A link of our grapple pulls on a pin held between two plates: a 10 mm tine and an 8 mm lug. The lug is welded only at its back, so the two can rack against each other. Please tie them together above the pin.

Measured from the tine's inner face, the lug lies from 31 to 39 mm. Its top edge is straight, 50 mm long, and passes 37 mm from the pin's axis. The link's end, 33.4 mm in radius about the pin, swings below that edge and must stay free.

The link pulls with up to 40 kN, half of it on the lug, and stands 2.25° askew, which adds 1.6 kN sideways. Both plates are wear steel, welded warm. 600 pieces a year.

A flat strip, 50 × 35 × 8 mm, closes the fork into a box. It lies on the lug's top edge and uses the whole 50 mm of it for the seam. Its underside is then 37 mm from the pin, so the link's end passes with 3.6 mm to spare.

The width of 35 mm reaches from the tine's face to the middle of the lug's thickness. That leaves 4 mm of the lug's edge bare as a corner for the weld. At the other end the strip butts against the tine and is welded there.

It is 8 mm wear steel, like the lug, so the same preheat and wire serve both ends. Laser-cutting gives it its final outline; it needs no holes and no machining.

The part in FreeCAD (millimetres):

```python
"""Fork bridge."""

import FreeCAD as App
import Part
from FreeCAD import Vector

TINE_T = 10
WIDE_PITCH = 77
WIDE_OUT = 1.5 * WIDE_PITCH + TINE_T / 2
LUG_T = 8
BRIDGE_L = 50
BUSH_L = 30
END_FLOAT = 0.5                             # at each greased thrust face
BOSS_OUT = WIDE_OUT - TINE_T - END_FLOAT
LUG_IN = BOSS_OUT - BUSH_L - END_FLOAT - LUG_T
BRIDGE_W = WIDE_OUT - TINE_T - LUG_IN - LUG_T / 2
length = BRIDGE_L
width = BRIDGE_W
thickness = LUG_T

flat = Part.makeBox(length, width, thickness, Vector(-length / 2, -width / 2, 0))

result = flat
Part.show(result)
```
